Four of these hold up the plate on which a patrol robot's camera mast stands. Take the top of the frame's two cross members as z = 0 and the mast's axis as the centre. The posts stand at x ±60, y ±60 mm. The cross members are mild steel square tubes, 30 mm wide, running along y and centred on x ±60. The steel mast plate's underside is at z 64.1.

The mast and head weigh 14 kg; allow 3 g for bumps. Someone may push with 250 N in any direction, 760 mm above the datum. The mast's screws are driven from below beside the posts, so stay within a 40 mm square about each post's axis. The place is under a lid but can get damp. We need 800 a year.

The push makes 190 N m. Across the diagonal of the post pattern, 170 mm, that is 1.12 kN on one post, and its share of the bumping weight brings it to about 1.2 kN.

A plain length of 30 × 30 × 2 S235 tube has some 217 mm² of section, so it carries under 6 MPa in compression. Strength would allow less. I keep 30 mm because two of the post's walls then stand directly over the side walls of the cross member instead of pressing on the middle of its top. The 2 mm wall also welds easily to both neighbours.

The piece is sawn square at 64.07 mm, with no holes or end preparation. It is welded at both ends in the frame jig and coated with the frame. At 30 mm it leaves 5 mm a side within the allowed square for the screws and their driver.

CAD program (FreeCAD, mm):

```python
"""Mast post, drawn lying along x round its own axis: x = 0 is its foot, which stands on the brief's z = 0.

FRAME_TOP, DECK_Z and STAND_Z are heights above the floor.
"""

import FreeCAD as App
import Part
from FreeCAD import Vector

PANEL = 1.9
PLATE_10 = 9.53
TUBE, TUBE_WALL, TUBE_R = 30, 2, 3
FRAME_TOP = 492.5
DECK_Z = 568
STAND_Z = DECK_Z - PANEL - PLATE_10


def rounded_bar(length, size, radius):
    bar = Part.makeBox(length, size, size, Vector(0, -size / 2, -size / 2))
    long_edges = [e for e in bar.Edges if abs(e.CenterOfMass.x - length / 2) < 0.001]
    return bar.makeFillet(radius, long_edges)


def frame_tube(length):
    outer = rounded_bar(length, TUBE, TUBE_R)
    inner = rounded_bar(length, TUBE - 2 * TUBE_WALL, TUBE_R - TUBE_WALL)
    return outer.cut(inner)


post = frame_tube(STAND_Z - FRAME_TOP)

result = post
Part.show(result)
```
